Stones must not get into the belt loop of a robot's flipper from the hull side. We need a guard there, which also supports the inboard ends of four M5 bolts and studs. From the pivot these stand at 171 mm, ±15.5 mm, and at 82 mm, ±29 mm, on spacers that end 15 mm inboard of the arm. Some 150 N from the belt can reach them. Slide rails, pressed on to the spacers, stand 0.2 mm behind the tooth tips of the belt's straight runs. The belt's tooth tips run round 63.4 mm radius at the pivot and 28.4 mm at the tip axle, 212 mm out and adjustable by 4 mm either way. The turning pulley's inboard face is 14 mm from the arm, and its 56 mm hub stands out past that. Six 28 mm holes go through the pulley's web, on an 88 mm circle. The tip wheel's face reaches 15.2 mm from the arm, and the main track passes at 24.5 mm. Make 120 a year, for outdoor use.

A flat plate does this job, once the pulley's web is made solid: 2 mm 5052, laser-cut and anodised, with no bends. On the 15 mm spacers it passes the pulley's face with 1 mm to spare, and 7.5 mm remains toward the main track for the nuts.

Its long edges follow the belt's taper and stay 2.5 mm inside the tooth tips. The slide rails stop the belt after 0.2 mm, so it can't rub on the plate, and only small grit gets through.

The two ends are cut to arcs. At the root, a 33 mm radius clears the pulley's 28 mm hub by 5 mm. Behind the pivot the plate leaves the pulley uncovered, and stones can pass through its six 28 mm holes into the loop. The pulley's designer is therefore asked to leave these holes out and keep the 3 mm web solid, which adds 30 g to each pulley. The web lies flush with the pulley's inboard face, so the guard keeps its 1 mm there, but it shuts stones out only together with such a pulley. At the tip the wheel's face reaches 0.2 mm into the plate's own plane, so the plate has to stop short of it, by 2 mm. To move the axle in further than that, the guard has to come off.

All four holes are 5.5 mm clearance holes. The plate therefore drops over bolts and studs that are already in place, and comes off with four nuts. The outer corners are rounded to 3 mm.

The part in FreeCAD (millimetres):

```python
"""Guard plate on the flipper's hull side. The origin is on the pivot's axis, with x along the arm; z = 0 is the face toward the hull, 17 mm from the arm, and z points to the arm."""

import math
import FreeCAD as App
import Part
from FreeCAD import Vector

CLEAR = {3: 3.4, 4: 4.5, 5: 5.5, 6: 6.6, 8: 9}
BELT_PITCH = 10
PITCH_LINE = 0.925
TOOTH_H = 2.5
PULLEY_TEETH, TIP_TEETH, FLIPPER_TEETH = 42, 20, 74
PITCH_R, TIP_PITCH_R = PULLEY_TEETH * BELT_PITCH / math.tau, TIP_TEETH * BELT_PITCH / math.tau
PULLEY_R = PITCH_R - PITCH_LINE
IDLER_R, TIP_R = PULLEY_R - TOOTH_H, TIP_PITCH_R - PITCH_LINE - TOOTH_H
TAPER = 0
for _ in range(20):  # the flipper is as long as its belt allows
    ARM_L = ((FLIPPER_TEETH * BELT_PITCH - math.pi * (PITCH_R + TIP_PITCH_R)) / 2 - TAPER * (PITCH_R - TIP_PITCH_R)) / math.cos(TAPER)
    TAPER = math.asin((PITCH_R - TIP_PITCH_R) / ARM_L)
CHEEK_T = 2
CHEEK_INSET = 2.5
CHEEK_ROOT_R = 33
CHEEK_ROOT = 21
CHEEK_CORNER = 42
CHEEK_TIP_GAP = 2
CHEEK_BOLTS = [(171, v) for v in (-15.5, 15.5)]
CHEEK_STUDS = [(82, v) for v in (-29, 29)]
stud_hole = CLEAR[5]

edge = lambda u: (IDLER_R - CHEEK_INSET - u * math.sin(TAPER)) / math.cos(TAPER)
half = [(CHEEK_ROOT, CHEEK_ROOT_R - 2), (CHEEK_CORNER, edge(CHEEK_CORNER)), (ARM_L - 18, edge(ARM_L - 18))]
points = [Vector(u, -v, 0) for u, v in half] + [Vector(u, v, 0) for u, v in half[::-1]]
p = Part.Face(Part.makePolygon(points + points[:1])).extrude(Vector(0, 0, CHEEK_T))
p = p.makeFillet(3, [e for e in p.Edges if e.BoundBox.ZLength > CHEEK_T / 2])

cuts = [
    Part.makeCylinder(CHEEK_ROOT_R, CHEEK_T),
    Part.makeCylinder(TIP_R + CHEEK_TIP_GAP, CHEEK_T, Vector(ARM_L, 0, 0)),
]
for d, holes in ((CLEAR[5], CHEEK_BOLTS), (stud_hole, CHEEK_STUDS)):
    for u, v in holes:
        cuts.append(Part.makeCylinder(d / 2, CHEEK_T, Vector(u, v, 0)))

result = p.cut(cuts)
Part.show(result)
```
